- Carries one side of a drone's tail behind the wing. Wiring runs inside it.
- Datum: the mouth of the wing's socket, which has an 82.8 mm bore. The boom starts 402 mm inside; rings and a nose piece made to suit it fill the play.
- An upright M8 bolt crosses it 25 mm inside the mouth. A 4 mm dowel from above holds the nose piece, 6 mm from the front end.
- Two upright 25 mm fin tubes pass through at 1,380 and 1,520 mm aft, each held by a level M6 cross bolt. A saddle bonded inside the boom sleeves each tube and keeps its bolt from crushing the wall.
- Cables leave upward at 1,680 mm, in a grommet for a 20 mm hole. The fin's root ends at 1,897 mm.
- Load: about 6 kg of tail, centred 1,590 mm aft, at 12 g on landing, with 6 g sideways at the same time. Allow double for whip.
- 60 a year.

Bending at the socket's mouth decides the tube. The tail gives 6 × 12 × 9.81 × 1.59 = 1.12 kN m, and the boom's own weight adds about 0.22. Half as much comes from the side, which makes 1.50 in all.

A drawn 7075 tube of 80 × 1.5 has a section modulus of 7,130 mm³, so it sees 210 MPa, or 420 with whip. Beside the socket bolt's holes that becomes about 240 and 470. The alloy typically yields near 500, but drawn tube is guaranteed only about 455. The plain tube stays below that, with little to spare. At the holes it needs the ring that is bonded round it there: with 1.16 mm more wall, the 470 falls to about 250. A 60 × 1.5 tube would reach about 730 and fail.

Stock tube needs only sawing to 2,302 mm and drilling in a jig, which also keeps the fin holes in line with the socket bolt. The tube ends just behind the fin's root.

The fin tubes' holes are 25.25 mm, right through, where the bending moment is small. Bolts that locate get close holes, 8.2 and 6.1 mm. The cable hole goes through the upper wall only.

The part in CadQuery (millimetres):

```python
"""Boom. z runs aft from its front end, 402 ahead of the socket's mouth, and -y is up.
BOOM_END and the constants in _Y count from the wing's leading edge, where the mouth is at 760."""

import cadquery as cq

SLIP = 0.25
CLOSE = {4: 4.1, 6: 6.1, 8: 8.2, 10: 10.2, 12: 12.2}  # holes for bolts that locate
SMALL_WAY_D = 20
BOOM_D = 80
BOOM_T = 1.5
BOOM_Y = 358
BOOM_END = 2660
BOOM_BOLT_Y = 735
DOCK_DOWEL = (4, 10)
FIN_SPAR_Y = 2280
FIN_PEG_Y = 2140
FIN_SPAR_D = 25
FIN_CABLE_Y = 2440
AHEAD = "XZ"
LEFT = "YZ"


def drilled(plane, places, d, depth):
    """Holes that go in from the boom's outside, against the normal of the plane."""
    return (
        cq.Workplane(plane)
        .workplane(offset=BOOM_D / 2)
        .pushPoints([(0, y - BOOM_Y) for y in places])
        .circle(d / 2)
        .extrude(-depth)
    )


def tube(d, wall, long):
    return cq.Workplane("XY").circle(d / 2).circle(d / 2 - wall).extrude(long)


BOOM_SPIGOT = 12

result = (
    tube(BOOM_D, BOOM_T, BOOM_END - BOOM_Y)
    .cut(drilled(AHEAD, [BOOM_BOLT_Y], CLOSE[8], BOOM_D))
    .cut(drilled(AHEAD, [FIN_SPAR_Y, FIN_PEG_Y], FIN_SPAR_D + SLIP, BOOM_D))
    .cut(drilled(LEFT, [FIN_SPAR_Y, FIN_PEG_Y], CLOSE[6], BOOM_D))
    .cut(drilled(AHEAD, [FIN_CABLE_Y], SMALL_WAY_D, 10))
    .cut(drilled(AHEAD, [BOOM_Y + BOOM_SPIGOT / 2], DOCK_DOWEL[0], 3))
)
```
